A brush roller carries soft sleeves over a length of 130 mm. This piece supports one 65 mm half of that length; an identical piece, turned end for end, supports the other. With two rollers per robot we need 80,000 a year.

Datum is the roller's end face, on its axis. A stainless hexagon bar, 8 mm across flats, runs through on the axis and drives the roller with 0.5 N m. The rubber sleeves have a free bore of 67.4 mm and should sit stretched by 1.5 to 4 %. Each has three slots in its bore, 120° apart, 3.4 mm wide and open to 35.8 mm radius before stretching. A foam sleeve with a plain 68 mm bore covers the last 32 mm of one end.

The roller works under water and must not hold air. The sleeves must not creep round or slide off.

A cup with its closed end outward gives a large diameter with little plastic, and two cups meet mouth to mouth. It is moulded in ABS with 2 mm side walls.

Draft makes the outside grow from 68.6 mm at the closed end to 70 mm at the mouth. Both ends stretch the rubber, by 1.8 and 3.9 %, so it grips over the whole length. Three outside keys, up to 3.4 mm wide, enter the sleeves' slots and carry the torque. The plain foam sleeve simply gives way over them.

An 18 mm long hub takes the hexagon. Its hole is 7.94 mm across flats over the first 6 mm, a light press fit, and has draft beyond. If one core took all of the 0.5 N m, that land would see about 8 MPa. Three ribs tie the hub to the 2.5 mm end wall. Three 16 mm holes in that wall let the water in and, as the roller turns, nearly all of the air out. The room inside reaches 32 to 33 mm from the axis. With their centres at 20 mm the holes would reach only 28 mm, and about 13 ml of air would stay at the top of each roller. So the centres lie at 24 mm: the holes reach 32 mm, just inside the side wall, which leaves less than 1 ml.

The part in CadQuery (millimetres):

```python
"""Brush core. A cup; two of them, mouth to mouth, make the core of a brush roller"""

import math
import cadquery as cq

WALL = 2.5
DRAFT = 0.6  # least draft, on ribs, bosses and bores
CORE_R = 35
CORE_L = 65
CORE_KEYS = 3
HEX = 8


def lean(length, angle=DRAFT):
    return length * math.tan(math.radians(angle))


def turn(points):
    """Revolves a profile of (radius, height) about z."""
    return cq.Workplane("XZ").polyline(points).close().revolve(360, (0, 0, 0), (0, 1, 0))


def block(x0, x1, y0, y1, z0, z1):
    """A drafted block, rib or pocket, that narrows from z0 toward z1."""
    t = lean(abs(z1 - z0))
    return (
        cq.Workplane("XY", origin=((x0 + x1) / 2, (y0 + y1) / 2, z0))
        .rect(x1 - x0, y1 - y0)
        .workplane(offset=z1 - z0)
        .rect(x1 - x0 - 2 * t, y1 - y0 - 2 * t)
        .loft(ruled=True)
    )


def hex_seat(mouth, land=6):
    """A hexagonal hole that fits on a short land at its floor, and has draft from there to its mouth."""
    fit = (HEX - 0.06) / math.cos(math.pi / 6)
    wide = (HEX - 0.06 + 2 * lean(mouth - land)) / math.cos(math.pi / 6)
    return (
        cq.Workplane("XY", origin=(0, 0, mouth))
        .polygon(6, wide)
        .workplane(offset=land - mouth)
        .polygon(6, fit)
        .workplane(offset=-land)
        .polygon(6, fit)
        .loft(ruled=True)
    )


small = CORE_R - lean(CORE_L)
core = turn([(0, 0), (small - 1, 0), (small, 1), (CORE_R, CORE_L), (CORE_R - 2, CORE_L), (small - 2, WALL), (7, WALL), (6.8, 18), (0, 18)])

key = block(small - 1, CORE_R + 1.3, -1.7, 1.7, CORE_L, WALL).cut(cq.Solid.makeCone(small - 1, CORE_R - 1, CORE_L))
rib = block(6, small - 1, -0.9, 0.9, WALL, 15)
for k in range(CORE_KEYS):
    angle = 360 / CORE_KEYS * k
    core = core.union(key.rotate((0, 0, 0), (0, 0, 1), angle))
    core = core.union(rib.rotate((0, 0, 0), (0, 0, 1), angle))

core = core.cut(hex_seat(18))

# Holes that let the roller flood; they reach almost to the side wall, so that hardly any air stays at the top
core = core.cut(cq.Workplane("XY").polarArray(24, 180 / CORE_KEYS, 360, CORE_KEYS).circle(8).extrude(WALL))

result = core
```
